At each end of a motor's 12-tooth stator stack, an insulating piece must carry the coils where they turn round the teeth. The teeth are 7.5 mm wide, and the stack's bore is 51.6 mm. Slot liners of 0.25 mm paper stand 4.5 mm out of the stack, and their ends must be kept in place. The coils lie between radii 28.4 and 37.1 mm and are 4 mm high over the ends. The stack offers two 2.2 mm holes on radius 38.2, opposite each other. A wiring ring 78 mm across lies on top and must be clocked. The housing leaves 80.5 mm of diameter at the stack, narrowing to 79.7 mm at the top of the winding. The winding runs at 130 to 140 °C, and 0.5 mm wire is wound straight onto the piece under tension. We need 40,000 a year, the same for both ends.

The piece must insulate at 140 °C, hold its shape under wire tension and have thin detailed walls. Glass-filled PPS does this, injection moulded.

Twelve saddles continue the teeth. Up to 4.5 mm they are as wide as the tooth, so the liners pass beside them. Above that a 1 mm cap, 8 mm wide, juts over the liners' ends and keeps them from creeping out. Its edges have a 0.5 mm radius for the wire.

A 1.6 mm fence on the inside and a 1.6 mm rim on the outside, 79.4 mm across, hold the coil between them up to 9.5 mm, the height of the winding. The fences start at radius 26.4, clear of the bore.

The mould parts at 4.5 mm, the widest level, with 1° of draft both ways. Pockets from below keep the saddles' sides and tops at about 1.6 mm. At the rim, where the pegs stand, about 3.5 mm stays solid and may sink a little. Two 2 mm pegs locate the piece on the stack, and three unevenly spaced notches let the wiring ring fit in only one position on the piece. Pegs opposite each other, like the stack's holes, would let the piece itself also fit the stack half a turn round, and then carry the ring's phase leads to the side away from the connector. So each peg stands 30° round from there, on the next tooth on the connector's side. That leaves the pegs 120° apart, and the piece fits in only one position. The designer of the stack's sheets is asked to move both 2.2 mm holes by the same 30° on the same radius; without that, the pegs meet solid sheet. Turned over, the piece still fits the other end, and either end of the stack can take the ring.

The part in CadQuery (millimetres):

```python
"""End insulator. Widest at the level of the liners' ends, where the mould parts."""

import math
import cadquery as cq

TEETH = 12
TOOTH_W = 7.5
PEG_X, PEG_D, PEG_L = 38.2, 2, 2
PEG_ANGLES = (30, 150)  # toward the connector, at 90; not opposite, so that the piece can't sit half a turn round
LINER_T = 0.25
LINER_OVERHANG = 4.5
COIL_IN = 28.4
COIL_HEAD = 4
INSULATOR_D, INSULATOR_WALL, FENCE_W = 79.4, 1.6, 8.4
SADDLE_CAP, SADDLE_R = 1, 0.5  # the cap juts over the liners' ends and keeps them in place
INSULATOR_T = LINER_OVERHANG + SADDLE_CAP
INSULATOR_H = INSULATOR_T + COIL_HEAD
NOTCH_ANGLES, NOTCH_W, NOTCH_DEPTH = (15, 135, 225), 3, 2  # clock the wiring ring


def lean(depth, angle):
    return depth * math.tan(math.radians(angle))


def turned(body, angle):
    return body.rotate((0, 0, 0), (0, 0, 1), angle)


def patch(x0, x1, width, radius):
    """A rounded rectangle from x0 to x1, centred on the x axis."""
    return cq.Sketch().push([((x0 + x1) / 2, 0)]).rect(x1 - x0, width).reset().vertices().fillet(radius)


def drafted(sketch, start, end, angle):
    """The sketch drawn out from z = start to z = end, narrowing by the draft angle."""
    plane = cq.Plane(origin=(0, 0, start), xDir=(1, 0, 0), normal=(0, 0, math.copysign(1, end - start)))
    return cq.Workplane(plane).placeSketch(sketch).extrude(abs(end - start), taper=angle)


outside, rim = INSULATOR_D / 2, INSULATOR_D / 2 - INSULATOR_WALL
fence = COIL_IN - LINER_T - 0.1 - INSULATOR_WALL
low, top = lean(LINER_OVERHANG, 1), lean(INSULATOR_H - LINER_OVERHANG, 1)

tooth = drafted(patch(fence + 0.5, rim + 0.8, TOOTH_W, 0.5), LINER_OVERHANG, 0, 1)
cap = (
    cq.Workplane("XY", origin=(fence + 1, 0, LINER_OVERHANG))
    .box(rim - fence - 0.5, TOOTH_W + 2 * LINER_T, SADDLE_CAP, centered=(False, True, False))
    .edges("|X and >Z")
    .fillet(SADDLE_R)
)
tooth = tooth.union(cap)
for end in (0, INSULATOR_H):
    tooth = tooth.union(drafted(patch(fence, fence + INSULATOR_WALL, FENCE_W, 0.5), LINER_OVERHANG, end, 1))
hollow = (
    drafted(patch(COIL_IN, PEG_X - PEG_D, TOOTH_W - 2 * INSULATOR_WALL, 1), 0, INSULATOR_T - INSULATOR_WALL, 1)
    .faces(">Z")
    .edges()
    .fillet(0.5)
)
tooth = tooth.cut(hollow)

insulator = (
    cq.Workplane("XZ")
    .polyline([
        (rim + low, 0),
        (outside - low, 0),
        (outside, LINER_OVERHANG),
        (outside - top, INSULATOR_H),
        (rim + top, INSULATOR_H),
        (rim, LINER_OVERHANG),
    ])
    .close()
    .revolve(360, (0, 0, 0), (0, 1, 0))
)
for i in range(TEETH):
    insulator = insulator.union(turned(tooth, i * 360 / TEETH))

peg = drafted(cq.Sketch().circle(PEG_D / 2), 0, -PEG_L, 2).translate((PEG_X, 0, 0))
for angle in PEG_ANGLES:
    insulator = insulator.union(turned(peg, angle))

notch = drafted(patch(rim - 1, outside + 1, NOTCH_W, 0.5), INSULATOR_H, INSULATOR_H - NOTCH_DEPTH, 1)
for angle in NOTCH_ANGLES:
    insulator = insulator.cut(turned(notch, angle))

result = insulator
```
